Two rotary valves set a knee damper's resistance, one for each direction. Please design the fixed part of the valve, the same for both: 500 a year. Heights are from its lower end.

It sits in a 10 mm bore in an aluminium block, whose top face is at 20. Oil at 16 MPa arrives from the side through a 3.3 mm port, centred at height 7.8 in one bore and 10.5 in the other, from different directions. It leaves downward through a 5 mm rotating core with its port at 10.5.

A coupler, 7.5 across, turns the core from 21.5 to 30.5. A 2 mm screw in it, at 23.7, stands out to 6 mm radius; the core needs stops 90 degrees apart. A 10 mm gear motor sits with its face at 31 and must be held against 80 N of thrust and its own torque.

Above the block, a wall stands 7.9 mm from the axis, and a 0.8 mm boot goes over the part.

The core must turn freely yet leak little, so the 5 mm bore has to be round, hard and true. The sleeve is turned from 420 stainless with stock, hardened, and ground inside and out.

A groove of 8 mm root, from 6.3 to 12 mm high, leads oil round the sleeve from either port, so one part suits both bores at any angle. Two opposed 2 mm holes feed the core and balance its side load. The 1.5 mm wall under the groove sees about 16 × 4 / 1.5 = 43 MPa.

The outside is 10.03 mm for a press fit, with an 8.5 × 1 O-ring above the groove. Over the block it widens to a 14 mm cup, which holds the motor in line with the core; an M2 screw and retaining compound secure it.

A window 2.5 mm high, cut through the cup, ends where the coupler's screw should stop.

CAD program (CadQuery, mm):

```python
"""Valve sleeve."""

import cadquery as cq

REAR = (0, 1, 0)
INWARD = (-1, 0, 0)
VALVE_TO = 58
VALVE_D = 10
VALVE_SEAT = 38
FLEXION_Z = 45.8
PRESSURE_Z = 48.5
CORE_D = 5
CARTRIDGE_L, CARTRIDGE_CUP_D, CHAMBER_D, MOTOR_SEAT, CARTRIDGE_TOP = VALVE_TO - VALVE_SEAT, 14, 8.8, 31, 39
MOTOR_D = 10
CARTRIDGE_OUTSIDE = [(VALVE_D - 0.8, 0), (VALVE_D + 0.03, 1), (VALVE_D + 0.03, CARTRIDGE_L), (CARTRIDGE_CUP_D, CARTRIDGE_L), (CARTRIDGE_CUP_D, CARTRIDGE_TOP - 0.4), (CARTRIDGE_CUP_D - 0.8, CARTRIDGE_TOP)]
CARTRIDGE_INSIDE = [(CORE_D, 0), (CORE_D, CARTRIDGE_L - 0.8), (CORE_D + 1, CARTRIDGE_L), (CHAMBER_D, CARTRIDGE_L + 1.4), (CHAMBER_D, MOTOR_SEAT), (MOTOR_D + 0.05, MOTOR_SEAT), (MOTOR_D + 0.05, CARTRIDGE_TOP - 0.3), (MOTOR_D + 0.65, CARTRIDGE_TOP)]
CARTRIDGE_PORT = PRESSURE_Z - VALVE_SEAT
CARTRIDGE_GROOVE = (8, FLEXION_Z - VALVE_SEAT - 1.5, CARTRIDGE_PORT + 1.5)
CARTRIDGE_SEAL = (8.5, 14, 15.4)  # O-ring 8.5 x 1
PORT_D = 2
MOTOR_SCREW_D = 2
MOTOR_SCREW_Z, WINDOW_WAY = 35, (-1, 1, 0)
COUPLER_FROM = 21.5
COUPLER_SCREWS = (2.2, 6.8)
STOP_SCREW_D = 2
WINDOW_Z = COUPLER_FROM + COUPLER_SCREWS[0]
WINDOW_W = 2.5
WINDOW_FLOOR = 2.5


def turned(rows):
    """A turned outline, closed along its axis."""
    points = [(d / 2, z) for d, z in rows]
    outline = [(0, points[0][1]), *points, (0, points[-1][1])]
    return cq.Workplane("XZ").polyline(outline).close().revolve(360, (0, 0), (0, 1))


def groove(root, z0, z1, rim=60):
    """A groove between two diameters."""
    return cq.Workplane("XY", origin=(0, 0, z0)).circle(rim / 2).circle(root / 2).extrude(z1 - z0)


sleeve = turned(CARTRIDGE_OUTSIDE).cut(turned(CARTRIDGE_INSIDE))
for size in (CARTRIDGE_GROOVE, CARTRIDGE_SEAL):
    sleeve = sleeve.cut(groove(*size))

for way, aside in ((REAR, INWARD), (INWARD, REAR)):
    floor = (way[0] * WINDOW_FLOOR, way[1] * WINDOW_FLOOR, WINDOW_Z)
    window = (
        cq.Workplane(cq.Plane(origin=floor, xDir=aside, normal=way))
        .center((CARTRIDGE_CUP_D - STOP_SCREW_D) / 2, 0)
        .slot2D(CARTRIDGE_CUP_D, WINDOW_W)
        .extrude(CARTRIDGE_CUP_D)
    )
    sleeve = sleeve.cut(window)

port = (
    cq.Workplane("YZ", origin=(0, 0, CARTRIDGE_PORT))
    .circle(PORT_D / 2)
    .extrude(CARTRIDGE_CUP_D / 2, both=True)
)
motor_screw = (
    cq.Workplane(cq.Plane(origin=(0, 0, MOTOR_SCREW_Z), xDir=(0, 0, 1), normal=WINDOW_WAY))
    .circle(MOTOR_SCREW_D / 2)
    .extrude(CARTRIDGE_CUP_D)
)
sleeve = sleeve.cut(port).cut(motor_screw)

result = sleeve
```
